Small plastic wheels guide the chain of a crawler track between two aluminium side plates. Each wheel needs a fixed axle, which also ties the plates together; a few of the axles carry no wheel and only tie.

- The plates' inner faces must stay 140 mm apart.
- Each plate is 12 mm thick, with a 13.5 mm hole for an M12 bolt from outside. The bolts reach up to 20 mm past the plate.
- Wheels: bore 25 mm, 138 mm long, turning freely on the axle.
- Worst load: 10 kN on one wheel when the vehicle stands on a stone in air, spread along the wheel's bore.
- Muddy sea water is the only lubricant.
- 48 a year, all alike.

Holding the plates 140 mm apart and carrying a wheel can be one job: a plain round bar, faced to exactly 140 mm, with the plates bolted against its ends. The 138 mm wheel then has 1 mm free on each side.

It is turned from stainless 316, because a coating would soon be worn through by grit. The diameter is 24.8 mm, which leaves 0.2 mm in the wheel's bore for water to get in.

Spread along the wheel, 10 kN bends it with 10 x 140 / 8 = 175 N m, or 117 MPa, against about 205 at yield.

Each end has an M12 thread 26 mm deep, so a bolt that reaches in 20 mm never bottoms. Both ends are the same and have a 1 mm chamfer, so the pin can't go in the wrong way round.

CAD program (CadQuery, mm):

```python
"""Wheel pin."""

import cadquery as cq

PITCH = {3: 0.5, 5: 0.8, 6: 1, 8: 1.25, 10: 1.5, 12: 1.75, 16: 2, 20: 2.5, 24: 3}

PLATE_IN = 70
WHEEL_PIN_D = 25
PIN_TAP = 26


def tapped(piece, face, size, depth):
    """Blind threads, drilled three pitches deeper."""
    piece = piece.faces(face).workplane().hole(size, depth)
    return piece.faces(face).workplane().hole(round(size - PITCH[size], 1), depth + 3 * PITCH[size])


piece = (
    cq.Workplane("XY")
    .circle((WHEEL_PIN_D - 0.2) / 2)
    .extrude(PLATE_IN, both=True)
    .faces("<Z or >Z")
    .edges()
    .chamfer(1)
)
piece = tapped(piece, ">Z", 12, PIN_TAP)
piece = tapped(piece, "<Z", 12, PIN_TAP)

result = piece
```
